Two circuit boards need a carrier inside a power strip's steel case, with mains wires passing behind them.

- x counts from the case's cord end, z from its back. The case is 49 mm wide inside, and its front's inner face is at z 51.5.
- Free length: x 444 to 596. Leave 5 mm at the low end for wires to rise.
- The rear cover's flanges stand along both walls up to z 15. Wires run between them.
- Side walls have countersunk holes for M3 screws at x 528 and 578, z 23.5. The case is painted, but these countersinks are bare.
- Supply board: 55 × 35 mm, 20 mm high, middle at x 479.5, holes 48 × 28 mm apart.
- Meter board: 84 × 43 mm, middle at x 551, holes 76 × 35 mm apart.
- The boards stand on M3 pillars.
- The part must be earthed; 4,000 a year.

Wires need the space behind the boards, so the floor starts at z 15.3, just clear of the cover's flanges. The boards together run from x 452 to 593. A length of 145.5 mm from x 449.5 holds them and leaves the gap for rising wires.

I fold a U, 48.6 mm wide, from 1.2 mm galvanised steel. Its 13 mm flanges reach past the side screws, and drawn collars give those screws 2.4 mm of thread. Zinc conducts, so the shelf needs no masking: screws with serrated heads earth it through the case's bare countersinks.

Eight 4.2 mm holes take clinch standoffs, which need no nuts underneath where the wires run. The outermost holes are 6 mm from the ends. The work is punching, tapping and two folds, and no coating follows.

The part in CadQuery (millimetres):

```python
"""Shelf. The solid's x counts from its low end, at x 449.5 in the case, and its z from the floor's underside, at z 15.3."""

import cadquery as cq

WIDTH = 52
WALL = 1.5  # the case's walls
SHEET = 1.2  # the shelf's sheet
INNER = WIDTH - 2 * WALL - 0.4  # the shelf's width, with room for the case's paint
COLLAR_H = 1.2
FLOOR_Z, DECK_SCREW_Z = 15.3, 23.5
SHELF_X = 449.5
SHELF_L = 145.5
SHELF_H = 13
SHELF_SCREW_X = (528, 578)
SUPPLY_X = 479.5
METER_X = 551
SUPPLY_HOLES = [(x, y) for x in (-24, 24) for y in (-14, 14)]
METER_HOLES = [(x, y) for x in (-38, 38) for y in (-17.5, 17.5)]


def trough(width, z, r):
    """Block from z up to the top of the shelf, its lower long edges rounded."""
    return (
        cq.Workplane("XY", origin=(0, 0, z))
        .box(SHELF_L, width, SHELF_H - z, centered=(False, True, False))
        .faces("<Z")
        .edges("|X")
        .fillet(r)
    )


POSTS = [(at + x, y) for at, holes in ((SUPPLY_X, SUPPLY_HOLES), (METER_X, METER_HOLES)) for x, y in holes]
SCREWS = [(x - SHELF_X, DECK_SCREW_Z - FLOOR_Z) for x in SHELF_SCREW_X]

shelf = trough(INNER, 0, 2 * SHEET).cut(trough(INNER - 2 * SHEET, SHEET, SHEET))

# Drawn and tapped collars, inward from both sides
for s in (-1, 1):
    shelf = shelf.union(
        cq.Workplane("XZ", origin=(0, s * INNER / 2, 0))
        .pushPoints(SCREWS)
        .circle((3 + SHEET) / 2)
        .extrude(s * (SHEET + COLLAR_H))
    )
shelf = shelf.cut(cq.Workplane("XZ").pushPoints(SCREWS).circle(3 / 2).extrude(INNER, both=True))

# clinch standoffs M3
shelf = shelf.cut(
    cq.Workplane("XY")
    .pushPoints([(x - SHELF_X, y) for x, y in POSTS])
    .circle(4.2 / 2)
    .extrude(SHEET)
)

result = shelf
```
